Inside a micro hobby servo, this gear spins freely at up to 1,130 rpm on the 1.46 mm stem of the output shaft and passes 17 mN m at stall; it also carries a 30 N downward push from the output gear, whose underside is 5.0 mm above the deck, into a deck boss 3.4 mm across and 1.7 mm high, which must centre it before the stem goes in. Its driver, 5.9 mm away, has 9 teeth of module 0.25 and a 3.04 mm tip diameter from 1.1 to 2.8 mm above the deck, and it drives an acetal wheel on that same axis with 31 teeth of module 0.3, a 9.44 mm tip diameter and a face from 2.9 to 4.8 mm. The ratios are 39:9 and 31:9 at 25°, another wheel below ends at 1.1 mm, the wall is 5.0 mm away, and 2,000,000 a year run in damp air.

Both the boss and the wheel below fix the underside, so the wheel starts at 1.3 mm and has a recess 3.6 mm across and 0.5 mm deep that drops over the boss. That centres the gear while the stem is still missing. The upper end of the 1.5 mm bore is countersunk, which guides the stem and clears its root.

PA6, injection moulded, fills the fine teeth and runs well against the acetal wheel. The wheel has 39 teeth, a 9.76 mm tip diameter and a 1.4 mm face. The pinion above has 9 teeth and a 3.48 mm tip diameter, with a rim of 0.37 mm under them.

The 30 N push lands on the pinion's top. Its ring inside the tooth roots alone has 1.1 mm², which keeps the pressure under 28 MPa. Three pockets 0.4 mm deep under the web sink the gate stubs, so they clear the wheel below.

CAD program (FreeCAD, mm):

```python
"""Second gear. It stands on the deck's boss, and the stem enters it from above.

The origin is on the gear's axis at the wheel's underside, 1.3 mm above the deck. DECK_Z, WHEEL_Z and GEAR_TOP_Z are heights above the servo's base.
"""

import FreeCAD as App
import Part
from FreeCAD import Vector
from math import acos, atan2, cos, hypot, pi, radians, sin, sqrt, tan

DECK_Z = 16
LEAD_IN = 0.3
END_PLAY = 0.1
SEAT_PLAY = 0.1
STAGES = [(0.2, 9, 48), (0.25, 9, 39), (0.3, 9, 31), (0.4, 7, 23)]
PRESSURE_ANGLE = 25
PINION_SHIFTS = [0.8, 0.9, 0.35, 0.2]  # in modules
TIP_CLEARANCE, BACKLASH = 0.2, [0.3, 0.2, 0.05, 0.05]  # in modules; the bearings' play adds 0.1 or more to the backlash
SWELL = [0.04, 0.04, 0, 0]  # how far a pair grows together in room air
PINION_TIP_D, WHEEL_TIP_D = [2.39, 3.04, 3.48, 3.72], [9.5, 9.76, 9.44, 9.5]
MOTOR_TO_PIN, PIN_TO_OUTPUT = 5.55, 5.9  # under the standard 5.7 and 6, so that the wheels clear the walls
CENTRES = [MOTOR_TO_PIN] + 3 * [PIN_TO_OUTPUT]
WHEEL_T, WHEEL_GAP, DECK_GAP = [0.7, 1.4, 1.9, 3.6], 0.2, 0.4
WHEEL_Z = [DECK_Z + DECK_GAP + k * WHEEL_GAP + sum(WHEEL_T[:k]) for k in range(4)]
GEAR_TOP_Z = [WHEEL_Z[2] - END_PLAY, WHEEL_Z[3] - END_PLAY, WHEEL_Z[3] + WHEEL_T[3]]
DISH_D, DISH_HUB_D, DISH_DEPTH = 7.4, 4.4, [0.1, 0.28, 0.38]
GATES, GATE_RING_R, GATE_POCKET_DEPTH = 3, [2.3, 2.95, 2.2], [0, 0.4, 0.4]
GATE_POCKET_D = 1.2
GATE_POCKET_FLOOR_D = 0.8
STEM_BORE = 1.5
STEM_BOSS_D = 3.4
SPIGOT_ROOM_D, SPIGOT_ROOM_H = STEM_BOSS_D + 2 * SEAT_PLAY, 0.5  # for the boss's top, under the second gear
STEM_ROOT_R = 0.2


def polar(r, angle):
    return Vector(r * cos(angle), r * sin(angle), 0)


def involute(angle):
    return tan(angle) - angle


def spline(points):
    curve = Part.BSplineCurve()
    curve.interpolate(points)
    return curve.toShape()


def bezier(points):
    curve = Part.BezierCurve()
    curve.setPoles(points)
    return curve.toShape()


def involute_gear(stage, teeth, shift, tip_r, mate_teeth, mate_tip_r):
    """Outline of a spur gear with a tooth on +X. Where the mate's tips leave the flank, it runs on smoothly into a round root."""
    module, centres, alpha = STAGES[stage][0], CENTRES[stage] - SWELL[stage], radians(PRESSURE_ANGLE)
    base_r, mate_base_r = (module * count / 2 * cos(alpha) for count in (teeth, mate_teeth))
    line_of_action = sqrt(centres ** 2 - (base_r + mate_base_r) ** 2)
    foot_r = hypot(base_r, max(0, line_of_action - sqrt(mate_tip_r ** 2 - mate_base_r ** 2)))
    root_r = centres - mate_tip_r - module * TIP_CLEARANCE
    half_at_base = (pi / 2 + 2 * shift * tan(alpha) - BACKLASH[stage] / 2) / teeth + involute(alpha)
    radii = [foot_r + (tip_r - foot_r) * (k / 4) ** 1.5 for k in range(5)]
    flank = [(r, half_at_base - involute(acos(base_r / r))) for r in radii]
    step, tip_half = 2 * pi / teeth, flank[-1][1]
    gap_half = step / 2 - flank[0][1]
    foot, lean = polar(foot_r, gap_half), acos(base_r / foot_r) + gap_half
    pull = foot - Vector(1, tan(lean), 0) * ((foot.x - root_r) * 4 / 3)
    root = [(point.Length, side * atan2(point.y, point.x)) for point, side in ((foot, -1), (pull, -1), (pull, 1), (foot, 1))]
    edges = []
    for middle in (k * step for k in range(teeth)):
        edges.append(spline([polar(r, middle - half) for r, half in flank]))
        edges.append(Part.Arc(*[polar(tip_r, middle + side * tip_half) for side in (-1, 0, 1)]).toShape())
        edges.append(spline([polar(r, middle + half) for r, half in reversed(flank)]))
        edges.append(bezier([polar(r, middle + step / 2 + angle) for r, angle in root]))
    return Part.Face(Part.Wire(edges))


def pinion_outline(stage):
    _, teeth, wheel = STAGES[stage]
    return involute_gear(stage, teeth, PINION_SHIFTS[stage], PINION_TIP_D[stage] / 2, wheel, WHEEL_TIP_D[stage] / 2)


def wheel_outline(stage):
    """The wheel takes the shift that its pinion and the centre distance leave."""
    module, pinion, teeth = STAGES[stage]
    alpha = radians(PRESSURE_ANGLE)
    working = acos(module * (pinion + teeth) / 2 * cos(alpha) / CENTRES[stage])
    shift = (involute(working) - involute(alpha)) * (pinion + teeth) / (2 * tan(alpha)) - PINION_SHIFTS[stage]
    return involute_gear(stage, teeth, shift, WHEEL_TIP_D[stage] / 2, pinion, PINION_TIP_D[stage] / 2)


def pinion_teeth(stage, height):
    """A pinion whose teeth are chamfered at the top, where its wheel slides into mesh."""
    top_r = PINION_TIP_D[stage] / 2 - LEAD_IN
    teeth = pinion_outline(stage).extrude(Vector(0, 0, height))
    return teeth.common(Part.makeCone(top_r + height, top_r, height))


def mouth(d, size=LEAD_IN):
    """Lead-in of a hole of diameter d that opens upward at the origin."""
    return Part.makeCone(d / 2 - size, d / 2 + size, 2 * size, Vector(0, 0, -2 * size))


def compound_gear(stage, bore_d):
    """The wheel of one stage under the pinion of the next."""
    face, height = WHEEL_T[stage], GEAR_TOP_Z[stage] - WHEEL_Z[stage]
    gear = wheel_outline(stage).extrude(Vector(0, 0, face))
    dish_floor = Vector(0, 0, face - DISH_DEPTH[stage])
    dish = Part.makeCylinder(DISH_D / 2, DISH_DEPTH[stage], dish_floor)
    dish = dish.cut(Part.makeCylinder(DISH_HUB_D / 2, DISH_DEPTH[stage], dish_floor))
    gear = gear.cut(dish)
    pinion = pinion_teeth(stage + 1, height - face).translated(Vector(0, 0, face))
    gear = gear.fuse(pinion).removeSplitter()
    gear = gear.cut(Part.makeCylinder(bore_d / 2, height))
    if GATE_POCKET_DEPTH[stage]:
        for k in range(GATES):
            centre = polar(GATE_RING_R[stage], 2 * pi * k / GATES)
            gear = gear.cut(Part.makeCone(GATE_POCKET_D / 2, GATE_POCKET_FLOOR_D / 2, GATE_POCKET_DEPTH[stage], centre))
    return gear


gear = compound_gear(1, STEM_BORE)
gear = gear.cut(Part.makeCylinder(SPIGOT_ROOM_D / 2, SPIGOT_ROOM_H))
gear = gear.cut(Part.makeCone(SPIGOT_ROOM_D / 2 + LEAD_IN, SPIGOT_ROOM_D / 2, LEAD_IN))
gear = gear.cut(mouth(STEM_BORE, STEM_ROOT_R).translated(Vector(0, 0, GEAR_TOP_Z[1] - WHEEL_Z[1])))

result = gear
Part.show(result)
```
